When a thruster runs astern, its propeller pushes back against a fixed steel washer with 30 N, at up to 2,150 r/min in sea water. Put a bearing piece between them.

The propeller's rear face is flat, polished stainless steel, 18.6 mm across, with a PEEK bush flush in its middle. The steel washer is 17 mm across and stands 2.8 mm behind that face when the propeller is fully forward. Between them runs a fixed journal, 9.95 mm in diameter. The propeller should keep about 0.4 mm of end float. The crew replaces this piece at service, so it has to be cheap. Yearly need is 300, plus spares.

Acetal runs well on stainless steel with water as the only lubricant, and a ring turned from rod and parted off costs little to replace.

The thickness sets the end float: 2.8 - 2.4 = 0.4 mm, trimmed by facing the ring. It is 18 mm across, just inside the propeller's face, and its 10.1 mm bore runs free on the journal.

Contact on the steel washer runs from 10.1 to 17 mm: 30 N / 147 mm² = 0.20 MPa. At the mean diameter the speed is about 1.5 m/s, so pressure times speed is 0.3 MPa m/s at most. The ring is free to turn against either neighbour, which shares the wear. The outer edge toward the propeller has a 0.3 mm chamfer.

The part in FreeCAD (millimetres):

```python
"""Thrust washer."""

import FreeCAD as App
import Part
from FreeCAD import Vector

BUSH_BORE = 10
THRUST_WASHER_D, THRUST_WASHER_T = 18, 2.4
CHAMFER = 0.3

outside, inside = THRUST_WASHER_D / 2, (BUSH_BORE + 0.1) / 2

half_section = Part.Face(Part.makePolygon([
    Vector(outside, 0, 0),
    Vector(outside, 0, THRUST_WASHER_T - CHAMFER),
    Vector(outside - CHAMFER, 0, THRUST_WASHER_T),
    Vector(inside, 0, THRUST_WASHER_T),
    Vector(inside, 0, 0),
    Vector(outside, 0, 0),
]))

washer = half_section.revolve(Vector(0, 0, 0), Vector(0, 0, 1), 360)

result = washer
Part.show(result)
```
